Four leaning legs carry a spraying drone; design the straight member of the leg, 1,200 a year. It joins a socket under the frame to a fitting on the skid. Both are slit clamps with 20.15 mm bores, and their seats are 590.5 mm apart along the leg.

A lug that holds a corner of the tank is clamped on between them. An M3 set screw in the lug must key it to the member 254 mm below the upper seat, from the side, at right angles to the plane in which the leg leans. Two of the four also carry a clamp for a cross brace lower down.

The worst case is a landing on one side with a full tank: 309 N upward at the foot, which stands 230 mm outside the point where the member leaves its upper clamp. Spray and wash water reach it.

309 N x 0.230 m bends the leg with 71 N m where it leaves the upper clamp. The clamps fix the outside at 20 mm, so wall and alloy are what is left to choose. A 1.5 mm wall has a section modulus of 375 mm³, which gives 190 MPa. That is near the yield of the softer tube alloys, but less than half that of 7075-T6. The harder alloy thus keeps the leg light and leaves something for a rougher landing.

It is drawn tube, sawn to 590.5 mm so that it bottoms on both seats and sets the leg's length without measuring. Its ends are chamfered by 0.5 mm outside to start in the clamps.

The only hole is 3.2 mm, through one wall, for the lug's key screw. It lies at the side, where bending hardly stresses the tube. The finish is anodised.

The part in CadQuery (millimetres):

```python
"""Strut. The origin is the middle of its upper end, and the part's z runs down the leg."""

import math
import cadquery as cq


def cos(angle):
    return math.cos(math.radians(angle))


def tan(angle):
    return math.tan(math.radians(angle))


LEAD_IN = 0.5
ARM_Z = 617
PLATE_T = 2.5
FRAME_H = 45
FLOOR_Z = ARM_Z - FRAME_H / 2
LEG_D, LEG_WALL = 20, 1.5
LEG_TOP, LEG_LEAN = (124, 64, FLOOR_Z - PLATE_T), 23.5
SKID_Z = 22
LUG_Z = 341
BOSS_D = 26
SOCKET_FLANGE_H = 11
TEE_SEAT = 20
LUG_H = 16

STRUT_L = (LEG_TOP[2] - SKID_Z) / cos(LEG_LEAN) - SOCKET_FLANGE_H - TEE_SEAT

SET_SCREW_HOLE = 3.2


def tube(d, wall, length, lead=LEAD_IN):
    """Both ends are chamfered outside, unless lead is 0."""
    body = cq.Workplane("XY").circle(d / 2).extrude(length)
    if lead:
        body = body.edges("%CIRCLE").chamfer(lead)
    return body.faces(">Z").workplane(origin=(0, 0, length)).hole(d - 2 * wall)


LUG_KEY = (-LUG_H / 2 * tan(LEG_LEAN), BOSS_D / 2, LUG_H / 2)  # a set screw keys the lug to its strut, where bending doesn't stress the tube
STRUT_KEY_AT = (LEG_TOP[2] - LUG_Z - LUG_KEY[2]) / cos(LEG_LEAN) - SOCKET_FLANGE_H

key_hole = (
    cq.Workplane("XZ", origin=(0, 0, STRUT_KEY_AT))
    .circle(SET_SCREW_HOLE / 2)
    .extrude(LEG_D)
)
strut = tube(LEG_D, LEG_WALL, STRUT_L).cut(key_hole)

result = strut
```
